This part holds a filter fan in a cabinet wall and carries the filter mat; 60,000 are needed a year. Measure from the gasket's bed, positive into the cabinet. The wall has a 124 mm square cut-out in 1.5, 2, 2.5 or 3 mm sheet, and its face must settle 1.9 to 2.4 mm from the bed against about 19 N from a 142 mm square gasket. It must go in and hold without tools, or take ST3.5 screws in thicker walls. A grille with a 144.5 mm square recess covers the front, its back plate at -3.5 mm. The grille's three catches, top, left and right, are 5 mm wide and reach 60 mm from the centre at 13.5 to 15.7 mm depth; its drain notches lie at the bottom, 27.5 mm either side of centre. The 12 mm mat is pressed at 3.2 mm depth. Behind sits a 119 mm square fan with a 115 mm bore and M4 holes on a 104.8 mm square. Fingers must stay off the blades, and water must drain forward.

Snap clips, a tray and a finger grid in one piece call for injection moulding; ABS V0 is tough enough for the clips and resists flame. The tray is 122.6 mm wide with 2 mm walls, and its foot swells to 123.5 mm at the wall to centre it.

Four clips, 1.3 mm thick, have ledges at 3.9 and 4.9 mm, one for each pair of sheets. Windows in the flange let the core form them without slides, and raised dams close those windows against the grille. On the thicker sheets the clips stay bent 0.6 mm and will relax somewhat.

Corner seats 1.6 mm high stop the push. Each hides a blind screw hole under a 0.8 mm skin. The floor is 2 mm thick with 4 mm ring slots. A closed sill at its lower edge holds water back, and 1° of draft leads it forward to two notches in the lip.

CAD program (CadQuery, mm):

```python
"""Housing."""

from math import radians, tan
import cadquery as cq

DRAFT = 1
FACE = 148.5
PLATE_Z = -3.5
WINDOW = 115
CATCH_W = 5
CATCH_ROOT = 10
CATCH_Z = 13.5
CATCH_REACH = 60
CATCHES = (0, 180, 3)  # none below: the tray holds water there, and the grille latches only upright
PRY_X = -27.5
DRAIN_W, DRAINS = 10, [(x, -FACE / 2) for x in (PRY_X, -PRY_X)]
CUT_OUT, SHEETS = 124, (2, 3)  # trade cut-out 124 x 124; one ledge takes sheet of 1.5 to 2, the next of 2.5 to 3
TRAY, TRAY_FOOT, TRAY_H, WALL, FLANGE = 122.6, 123.8, 16, 2, 144
FLOOR_Z = TRAY_H - WALL
SEAT_PITCH, SEAT_D, SEAT_H = 133.5, 6, 1.6
CLIP_Y = 34.5
CLIP_W = 9
CLIP_SLOT = 12
CLIP_T = 1.3
CLIP_ROOT = 14.6
CLIP_GRIP = 0.6
LEDGES = [SEAT_H + sheet + 0.3 for sheet in SHEETS]  # the clips latch before the seats meet the wall
CLIP_X = TRAY / 2 - CLIP_ROOT * tan(radians(DRAFT))
HEEL_Z, HEEL_T = LEDGES[0] - 1.5, 1.1  # the heel bears on the edge of the cut-out
INTAKE, GRID_GAP, GRID_BAR, SILL_W, DAM = 114, 4, 1.5, 52, 1.5  # finger-safe slots to ISO 13857
GRID_SLOTS = [INTAKE / 2 - k * (GRID_GAP + GRID_BAR) for k in range(8)]
GASKET_OUT = 142
GASKET_IN = 130.6
HOLE_PITCH = 104.8
SCREW_D = 4


def level(z):
    return cq.Workplane("XY", origin=(0, 0, z))


def slab(z, size, radius, height, taper=None):
    """A square block with rounded corners, standing on level z."""
    outline = cq.Sketch().rect(size, size).vertices().fillet(radius)
    return level(z).placeSketch(outline).extrude(height, taper=taper)


def tray_room():
    """All that is hollow in the housing from the grille's side."""
    slot, edge = CLIP_SLOT / 2, CUT_OUT / 2
    root = CLIP_W / 2
    foot = root - CLIP_ROOT * tan(radians(DRAFT))

    # each clip leans out from its root to its heel and two ledges, and bears the gasket's load as a strut
    profile = (
        cq.Workplane("XZ")
        .polyline([
            (CLIP_X - CLIP_T - 0.4, CLIP_ROOT), (CLIP_X - CLIP_T + 0.05, CLIP_ROOT - 0.5), (edge - HEEL_T, HEEL_Z), (edge - 0.1, HEEL_Z),
            (edge, LEDGES[0]), (edge + CLIP_GRIP, LEDGES[0]), (edge + CLIP_GRIP, LEDGES[1]), (FLANGE / 2, LEDGES[1]),
            (FLANGE / 2, CLIP_ROOT),
        ])
        .close()
        .extrude(CLIP_W, both=True)
    )
    clip = (
        cq.Workplane("YZ", origin=(WINDOW / 2, 0, 0))
        .polyline([(-foot, 0), (foot, 0), (root, CLIP_ROOT), (-root, CLIP_ROOT)])
        .close()
        .extrude((FLANGE - WINDOW) / 2)
        .intersect(profile)
    )
    relief = (  # frees one wall clip
        cq.Workplane("YZ", origin=(WINDOW / 2, 0, 0))
        .polyline([(-slot, PLATE_Z), (slot, PLATE_Z), (slot - 0.2, CLIP_ROOT), (-slot + 0.2, CLIP_ROOT)])
        .close()
        .extrude((GASKET_IN - WINDOW) / 2)
        .cut(clip)
    )

    depth = -WALL - PLATE_Z
    drains = level(PLATE_Z).pushPoints(DRAINS).rect(DRAIN_W, DRAIN_W).extrude(depth)
    dams = (  # dams shut the clips' windows against the grille
        level(PLATE_Z)
        .rarray(WINDOW, 2 * CLIP_Y, 2, 2)
        .rect(GASKET_IN - WINDOW + 2 * DAM, CLIP_SLOT + 2 * DAM)
        .extrude(depth)
    )
    # blind screw holes; notches for the feet of the grille's catches
    screws = level(-WALL).rarray(SEAT_PITCH, SEAT_PITCH, 2, 2).circle(1.75).extrude(WALL + 0.3)
    notches = level(-WALL).polarArray(CATCH_REACH - 0.6, *CATCHES).rect(2, CATCH_ROOT + 0.5).extrude(WALL + 0.3)

    room = (
        slab(PLATE_Z, FLANGE - 3, 1.5, depth)
        .union(drains)
        .cut(dams)
        .union(slab(PLATE_Z, TRAY - 2 * WALL, 0.6, depth))
        .union(slab(-WALL, TRAY - 2 * WALL, 0.6, TRAY_H, DRAFT))
        .union(screws)
        .union(notches)
    )
    for y in (-CLIP_Y, CLIP_Y):
        side = relief.translate((0, y, 0))
        room = room.union(side).union(side.rotate((0, 0, 0), (0, 0, 1), 180))
    return room


reach = CUT_OUT / 2 + 2 * CLIP_GRIP
housing = (
    slab(PLATE_Z, FLANGE, 3, 0.5 - PLATE_Z, DRAFT)
    .cut(slab(0, GASKET_OUT, 2, 1))  # bed of the gasket
    .union(slab(0, TRAY, 2, TRAY_H, DRAFT))
    .faces(">Z").edges().fillet(1)
    .union(slab(0, TRAY_FOOT, 2.6, 10, 5))  # the tray's foot swells to centre it in the cut-out
)

# screw seats, which stop the push into the wall
seats = level(0).rarray(SEAT_PITCH, SEAT_PITCH, 2, 2).circle(SEAT_D / 2).extrude(SEAT_H)
recesses = level(SEAT_H - 0.5).rarray(SEAT_PITCH, SEAT_PITCH, 2, 2).circle(2).extrude(1)
housing = housing.union(seats).cut(recesses)

barb = (  # barbs of the wall clips
    cq.Workplane("XZ")
    .polyline([
        (CLIP_X - 1, HEEL_Z), (reach, HEEL_Z), (reach, LEDGES[1]), (reach - 0.1, LEDGES[1] + 0.6), (CLIP_X + 0.4, LEDGES[1] + 4.6),
        (CLIP_X, CLIP_ROOT),
    ])
    .close()
    .extrude(CLIP_W / 2, both=True)
)
for y in (-CLIP_Y, CLIP_Y):
    side = barb.translate((0, y, 0))
    housing = housing.union(side).union(side.mirror("YZ"))

housing = housing.cut(tray_room())

grid = cq.Sketch()  # floor grid and fan screw holes
for r in GRID_SLOTS:
    grid = grid.circle(r).circle(r - GRID_GAP, mode="s")
    if r == INTAKE / 2:  # a sill above the lowest louvre keeps water from the fan
        grid = grid.push([(0, -INTAKE / 2)]).rect(SILL_W, INTAKE, mode="s").reset()
for angle in range(15, 180, 30):
    grid = grid.rect(TRAY, WALL, angle=angle, mode="s")
grid = grid.rarray(HOLE_PITCH, HOLE_PITCH, 2, 2).circle((SCREW_D + 0.5) / 2).reset()
housing = housing.cut(level(FLOOR_Z).placeSketch(grid).extrude(WALL))

# windows for the grille's catches
windows = level(CATCH_Z).polarArray(INTAKE / 2 - 0.5 + 6 / 2, *CATCHES).rect(6, CATCH_W + 1).extrude(TRAY_H)
result = housing.cut(windows)
```
